In a robot's wrist, three spur gears in a row carry the twist drive across the bend axis. Design the gear that sits at each end of the row; the middle one is an idler. Axes are 51 mm apart, and the idler has module 1.5 and 34 teeth, 16 wide.

The shaft is 15 mm with a key 5 wide and 16 long. A spacer ring on it, 19 across, ends 8 mm below the idler's lower face and inside a bore of 32, and the gear must rest on that ring. A washer clamps it from the outer end, level with the idler's upper face. The twist axis peaks at 410 N m behind a 36:1 reducer, so each gear sees 11.4 N m, in both directions, at up to 2,160 rpm in grease. There are two per robot: 1,600 a year.

A 51 mm centre distance at module 1.5 leaves 34 teeth beside the idler's 34, so the row turns 1:1. The tooth force is 11.4 / 0.0255 = 450 N, light for 16 mm of face. Wear over years of reversing matters more, so the gear is 16MnCr5: turned, hobbed, broached, case-hardened, and then ground in the bore only.

The teeth must stand level with the idler, but the spacer lies 8 lower, down in a 32 bore. A hub 26 across and 8 long reaches it, with 3 to spare all round. It also lengthens the bore to 24, so the whole key is covered. The key presses on the hub with 1,520 N over 2 x 11 mm, about 70 MPa.

The bore is 0.04 over 15, so the gear slides on by hand and the end washer clamps it against the spacer. The hub's end and the outer end of the teeth are chamfered 1 mm.

The model, in CadQuery:

```python
"""Cheek gear."""

import math
import cadquery as cq

SHAFT_KEY = 5
KEY_IN_HUB = 2.3  # DIN 6885
SLIP = 0.04  # of a keyed gear's bore over its size
LEAD_IN = 0.5
TOOTH_LEAD_IN = 1

MODULE, TEETH, WIDTH, BORE = 1.5, 34, 16, 15
HUB_D = 26
BACKLASH = 0.03
SHIM_T = 2
SIDE_BEARING_Y = 55
SIDE_CLIP_Y = SIDE_BEARING_Y + 9
CHEEK_HUB_Y = SIDE_CLIP_Y + SHIM_T
CHEEK_GEAR_Y = 74


def flank(module, teeth, radius, backlash=BACKLASH):
    """Half the angle of a 20 degree involute tooth at a radius."""
    pitch, pressure = module * teeth / 2, math.radians(20)
    here = math.acos(min(1, pitch * math.cos(pressure) / radius))
    return (math.pi / 2 - backlash) / teeth + math.tan(pressure) - pressure - math.tan(here) + here


def point(side, radius):
    angle = side * (math.pi / TEETH - flank(MODULE, TEETH, radius))
    return radius * math.cos(angle), radius * math.sin(angle)


# teeth from z = 0, and the hub below them
hub_end = CHEEK_HUB_Y - CHEEK_GEAR_Y
tip_r = MODULE * (TEETH + 2) / 2
hub_r = HUB_D / 2
bore_r = (BORE + SLIP) / 2

blank = (
    cq.Workplane("XZ")
    .polyline([
        (hub_r - TOOTH_LEAD_IN, hub_end),
        (hub_r, hub_end + TOOTH_LEAD_IN),
        (hub_r, 0),
        (tip_r, 0),
        (tip_r, WIDTH - TOOTH_LEAD_IN),
        (tip_r - TOOTH_LEAD_IN, WIDTH),
        (bore_r + LEAD_IN, WIDTH),
        (bore_r, WIDTH - LEAD_IN),
        (bore_r, hub_end + LEAD_IN),
        (bore_r + LEAD_IN, hub_end),
    ])
    .close()
    .revolve(360, (0, 0, 0), (0, 1, 0))
)

pitch = MODULE * TEETH / 2
root, top = pitch - 1.25 * MODULE, pitch + 1.2 * MODULE
low = pitch * math.cos(math.radians(20))

gap = (
    cq.Workplane("XY")
    .moveTo(*point(-1, root))
    .lineTo(*point(-1, low))
    .threePointArc(point(-1, pitch), point(-1, top))
    .lineTo(*point(1, top))
    .threePointArc(point(1, pitch), point(1, low))
    .lineTo(*point(1, root))
    .close()
    .extrude(WIDTH)
    .val()
)
tooth_gaps = (
    cq.Workplane("XY")
    .polarArray(0, 180 / TEETH, 360, TEETH)
    .eachpoint(lambda loc: gap.moved(loc))
)

hub_keyway = (
    cq.Workplane("XY", origin=(0, 0, hub_end))
    .box(BORE / 2 + KEY_IN_HUB, SHAFT_KEY, WIDTH - hub_end, centered=(False, True, False))
)

result = blank.cut(tooth_gaps).cut(hub_keyway)
```
